The pressure casing of a small water pump: a can that holds 16 bar at up to 80 °C. Its open mouth, z = 0, stands on a flat steel rim. Over the closed end, at z = 79, fits an iron flange with a seat 133.1 mm across and a 6 mm corner radius, which presses the can down with 40 kN.

Near the mouth, at z = 3.5, a 4 mm O-ring on a 122.4 mm wall must slide in and be squeezed by 10 to 30%. Another, of 5 mm cord, lies on a plate at z = 73 and wants the same squeeze against the inside of the end. Tubes are to be joined on: an inlet with a 37 mm spigot on the axis, two plug sockets with 20 mm spigots 47 mm above and below it, and on top, at z = 40, an outlet of 30.3 mm bore whose foot is shaped to a 133 mm cylinder. 20,000 a year.

A can without a seam is best drawn, and hot water that must stay clean asks for stainless, so it is deep drawn from 316 in two stages, then trimmed and pierced.

The wall is 2 mm. At 16 bar it carries 1.6 × 129 / (2 × 2) = 52 MPa away from the holes. It also makes the seals right: the 129 mm bore leaves 3.3 mm for the first O-ring, and the inner end face at z = 77 leaves 4 mm for the second, so they are squeezed by 17 and 20%.

The outside is 133 mm. The corner has a 4 mm inside radius, two thicknesses, which a draw needs and which gives the 6 mm outside that the flange follows. The clamping force thus goes straight down the wall.

The mouth is faced and has a lead-in, 1.1 mm wide and 2.2 mm long, so its edge does not cut the O-ring. That leaves a rim 0.9 mm wide, which carries 40 kN / 373 mm² = 107 MPa. The spigot holes have 0.2 mm of play for welding.

The model, in build123d:

```python
"""Sleeve."""

from build123d import *

HOUSING_Y = 50
HOUSING_LEN = 132
FLANGE_Y = HOUSING_Y + HOUSING_LEN
FLANGE_SEAT = 21
SLEEVE_D, SLEEVE_T, SLEEVE_FACE_Y, SLEEVE_BEND = 133, 2, 284, 4
SLEEVE_LEAD, SEAL_PLATE_T = (1.1, 2.2), 2
SEAL_PLATE_Y = FLANGE_Y + FLANGE_SEAT
SLEEVE_Y = SEAL_PLATE_Y + SEAL_PLATE_T
PORT = dict(outside=41, thread=33.25, pitch=2.309, depth=19, core=30.3, relief=34, spigot=37, reach=SLEEVE_T + 3)  # Rp 1, ISO 7/1
PLUG = dict(outside=24, thread=16.66, pitch=1.337, depth=13, core=14.9, relief=17.2, spigot=20, reach=SLEEVE_T)  # G 3/8, ISO 228
OUTLET_Y = 245
PLUG_R = 47
UP = (Align.CENTER, Align.CENTER, Align.MIN)
CUT = Mode.SUBTRACT


def strip(thickness, bend, line, plane=Plane.XY):
    """The section of sheet bent along its middle line, with inside radius bend."""
    with BuildSketch(plane) as section:
        with BuildLine():
            FilletPolyline(*line, radius=bend + thickness / 2)
        trace(line_width=thickness)
    return section.sketch


def pressed(thickness, bend, line):
    """Revolves a sheet section about z."""
    revolve(strip(thickness, bend, line, Plane.XZ), Axis.Z)


def radial(angle, radius, z):
    """A plane that faces outward at that angle round z."""
    return Plane(Rot(0, 0, angle) * Plane((radius, 0, z), (0, 1, 0), (1, 0, 0)).location)


def sleeve_form():
    r, top = (SLEEVE_D - SLEEVE_T) / 2, SLEEVE_FACE_Y - SLEEVE_Y - SLEEVE_T / 2
    return SLEEVE_T, SLEEVE_BEND, [(PORT["spigot"] / 2 + 0.1, top), (r, top), (r, 0)]


with BuildPart() as sleeve:
    pressed(*sleeve_form())
    Cone(SLEEVE_D / 2 - SLEEVE_T + SLEEVE_LEAD[0], SLEEVE_D / 2 - SLEEVE_T - SLEEVE_LEAD[0], 2 * SLEEVE_LEAD[1], align=UP, mode=CUT)  # lead-in for the O-ring
    with GridLocations(0, 2 * PLUG_R, 1, 2):
        Hole(PLUG["spigot"] / 2 + 0.1)
    with Locations(radial(90, SLEEVE_D / 2, OUTLET_Y - SLEEVE_Y)):
        Hole(PORT["core"] / 2, 10)

result = sleeve.part
```
